Under a walker's base, above each motor, hangs a motor driver board that needs protection from dust, fingers and shoes. Fifteen covers a year.

The datum is the board's centre on its upper face, x across and y toward the user, counting downward. The base's underside is 6 mm above. The board is 66 by 76 mm and 1.6 thick, and hangs on M3 threaded standoffs at x = ±28.5, y = ±33.5. Its parts reach 13 mm below the datum.

Plugs must go in from below with the cover on: power, 11 by 6 mm at (0, -6); signal, 22.5 by 5.5 at (0, -19); motor, 11 by 6 at (0, 32); brake, 6.5 by 5.5 at (15, 32); encoder, 10.5 by 5.5 at (-15, 32).

Gussets leave 74 mm of width, a bracket stands at y = -49, and the motor's guard is 70 mm below. The cover carries no load but a knock.

Fifteen a year with five odd-shaped openings suits printing. PETG is tough enough for a knock. The cover is a simple tray, printed on its floor with walls and posts rising from it, so it needs no supports.

Inside it leaves 0.8 mm round the board. With 1.7 mm walls it is 71 mm wide, which still passes between the gussets. The rim stops 0.4 mm short of the base, so the cover never presses there before the board is clamped.

Four posts of 7 mm reach from the floor to the board. The same M3 screws go through post and board into the standoffs, so cover and board share their fasteners and the posts carry the clamping force.

The floor's inner face lies 14 mm below the datum, 1 mm clear of the tallest parts. Each opening is about 0.5 mm larger than its plug, which keeps dust out and guides the plug in. Its shape does not tell power from motor: both plugs are 11 by 6 mm and both openings 11.5 by 6.5, and a swap puts the supply on the driver's output, which can wreck the driver or set the motor running. So POWER and MOTOR are sunk into the floor's outer face beside these two openings, in bold letters 5 mm high and 0.5 mm deep. That leaves 1.2 mm of floor above them, and the strokes are narrow enough to print without supports. The wiring's designer is asked to label the two leads with the same words, within 30 mm of these plugs.

The part in FreeCAD (millimetres):

```python
"""Driver cover. A tray that shuts a driver in against the walker's base; the board's screws pass through its posts."""

import FreeCAD as App
import Part
from FreeCAD import Vector

CLEAR = {2.5: 2.9, 3: 3.4, 4: 4.5, 5: 5.5, 6: 6.6}
EDGE = 0.5  # lead-in chamfers and broken edges
BOARD_T = 1.6
POWER_WAY = (11.5, 6.5)
DRIVER_W = 66
DRIVER_L = 76
STANDOFF_L = 6
DRIVER_HOLES = [(x, y) for x in (-28.5, 28.5) for y in (-33.5, 33.5)]
DRIVER_PLUGS = {"power": (0, -6), "signal": (0, -19), "motor": (0, 32), "brake": (15, 32), "encoder": (-15, 32)}
COVER_WALL, COVER_PLAY, COVER_ROOM, COVER_POST_D, COVER_GAP = 1.7, 0.8, 14, 7, 0.4
COVER_WAYS = {"power": POWER_WAY, "signal": (23, 6), "motor": POWER_WAY, "brake": (7, 6), "encoder": (11, 6)}  # each plug just passes
COVER_WORDS = {"power": (0, 2), "motor": (0, 24)}  # these two plugs are alike, so each opening is named
WORD_SIZE, WORD_DEPTH = 7, 0.5  # capitals come out 5 high

# Bold capitals in units of 1/2048 of the word size: advance, then the outline and any counter.
# Tuples are corners; a list between two corners is a smooth curve, as control, joint, control, ...
LETTER_UNITS = 2048
LETTERS = {
    "E": (1399, [
        [(188, 1493), (1227, 1493), (1227, 1202), (573, 1202), (573, 924), (1188, 924),
         (1188, 633), (573, 633), (573, 291), (1249, 291), (1249, 0), (188, 0)],
    ]),
    "M": (2038, [
        [(188, 1493), (678, 1493), (1018, 694), (1360, 1493), (1849, 1493), (1849, 0), (1485, 0),
         (1485, 1092), (1141, 287), (897, 287), (553, 1092), (553, 0), (188, 0)],
    ]),
    "O": (1741, [
        [(870, 1520),
         [(1230, 1520), (1434, 1314), (1638, 1108), (1638, 745), (1638, 383), (1434, 177), (1230, -29), (870, -29),
          (511, -29), (306.5, 177), (102, 383), (102, 745), (102, 1108), (306.5, 1314), (511, 1520)]],
        [(870, 1241),
         [(694, 1241), (597, 1111), (500, 981), (500, 745), (500, 510), (597, 380), (694, 250), (870, 250),
          (1047, 250), (1144, 380), (1241, 510), (1241, 745), (1241, 981), (1144, 1111), (1047, 1241)]],
    ]),
    "P": (1501, [
        [(188, 1493), (827, 1493),
         [(1112, 1493), (1264.5, 1366.5), (1417, 1240), (1417, 1006), (1417, 771), (1264.5, 644.5), (1112, 518)],
         (827, 518), (573, 518), (573, 0), (188, 0)],
        [(573, 1214), (573, 797), (786, 797),
         [(898, 797), (959, 851.5), (1020, 906), (1020, 1006), (1020, 1106), (959, 1160), (898, 1214)],
         (786, 1214)],
    ]),
    "R": (1577, [
        [(573, 565), (573, 0), (188, 0), (188, 1493), (776, 1493),
         [(1071, 1493), (1208.5, 1394), (1346, 1295), (1346, 1081), (1346, 933), (1274.5, 838), (1203, 743)],
         (1059, 698),
         [(1138, 680), (1200.5, 616.5), (1263, 553)],
         (1327, 424), (1536, 0), (1126, 0), (944, 371),
         [(889, 483), (832.5, 524), (776, 565)],
         (682, 565)],
        [(735, 831),
         [(856, 831), (908.5, 876), (961, 921), (961, 1024), (961, 1126), (908.5, 1170), (856, 1214)],
         (735, 1214), (573, 1214), (573, 831)],
    ]),
    "T": (1397, [
        [(10, 1493), (1386, 1493), (1386, 1202), (891, 1202), (891, 0), (506, 0), (506, 1202), (10, 1202)],
    ]),
    "W": (2259, [
        [(61, 1493), (430, 1493), (688, 408), (944, 1493), (1315, 1493), (1571, 408), (1829, 1493),
         (2195, 1493), (1843, 0), (1399, 0), (1128, 1135), (860, 0), (416, 0)],
    ]),
}


def rounded_box(w, l, r, h, x, y, z):
    """A box centred on x, y that stands on z, with its upright edges rounded."""
    box = Part.makeBox(w, l, h, Vector(x - w / 2, y - l / 2, z))
    upright = [e for e in box.Edges if abs(e.Vertexes[0].Z - e.Vertexes[1].Z) > h / 2]
    return box.makeFillet(r, upright)


def smooth_edge(start, run, end):
    """One smooth quadratic curve through the joints of a run."""
    controls, joints = run[0::2], run[1::2]
    knots, span = [0.0, 1.0], 1.0
    for before, joint, after in zip(controls, joints, controls[1:]):
        span *= after.distanceToPoint(joint) / joint.distanceToPoint(before)
        knots.append(knots[-1] + span)
    curve = Part.BSplineCurve()
    curve.buildFromPolesMultsKnots([start] + controls + [end], [3] + [1] * len(joints) + [3], knots, False, 2)
    return curve.toShape()


def letter_prism(contour, x, y, z):
    """The inside of one contour, sunk from z; x, y is the letter's origin."""
    scale = WORD_SIZE / LETTER_UNITS

    def point(p):
        return Vector(x + p[0] * scale, y + p[1] * scale, z)

    edges, start, run = [], None, []
    for item in contour + contour[:1]:
        if isinstance(item, list):
            run = [point(p) for p in item]
            continue
        end = point(item)
        if start is not None:
            edges.append(smooth_edge(start, run, end) if run else Part.makeLine(start, end))
        start, run = end, []
    return Part.Face(Part.Wire(edges)).extrude(Vector(0, 0, -WORD_DEPTH))


def word_prisms(word, place, z):
    """The letters of a word, centred on place and sunk from z."""
    pens, xs, ys, pen = [], [], [], 0
    for letter in word:
        advance, contours = LETTERS[letter]
        for item in contours[0]:
            for px, py in item if isinstance(item, list) else [item]:
                xs.append(pen + px)
                ys.append(py)
        pens.append(pen)
        pen += advance
    scale = WORD_SIZE / LETTER_UNITS
    y = place[1] - (min(ys) + max(ys)) / 2 * scale
    prisms = []
    for letter, pen in zip(word, pens):
        x = place[0] + (pen - (min(xs) + max(xs)) / 2) * scale
        contours = LETTERS[letter][1]
        prism = letter_prism(contours[0], x, y, z)
        for counter in contours[1:]:
            prism = prism.cut(letter_prism(counter, x, y, z))
        prisms.append(prism)
    return prisms


width, length, rim = DRIVER_W + 2 * COVER_PLAY, DRIVER_L + 2 * COVER_PLAY, COVER_GAP - STANDOFF_L
top = COVER_ROOM + COVER_WALL

cover = rounded_box(width + 2 * COVER_WALL, length + 2 * COVER_WALL, 1 + COVER_WALL, top - rim, 0, 0, rim)
cover = cover.makeChamfer(EDGE, [e for e in cover.Edges if e.CenterOfMass.z > top - 0.001])
cover = cover.cut(rounded_box(width, length, 1, COVER_ROOM - rim, 0, 0, rim))

posts = [Part.makeCylinder(COVER_POST_D / 2, COVER_ROOM - BOARD_T, Vector(x, y, BOARD_T)) for x, y in DRIVER_HOLES]
cover = cover.multiFuse(posts).removeSplitter()
cuts = [Part.makeCylinder(CLEAR[3] / 2, top - BOARD_T, Vector(x, y, BOARD_T)) for x, y in DRIVER_HOLES]

for plug, size in COVER_WAYS.items():
    x, y = DRIVER_PLUGS[plug]
    cuts.append(rounded_box(size[0], size[1], 0.5, COVER_WALL, x, y, COVER_ROOM))

for plug, place in COVER_WORDS.items():
    cuts.extend(word_prisms(plug.upper(), place, top))

for tool in cuts:
    cover = cover.cut(tool)

result = cover
Part.show(result)
```
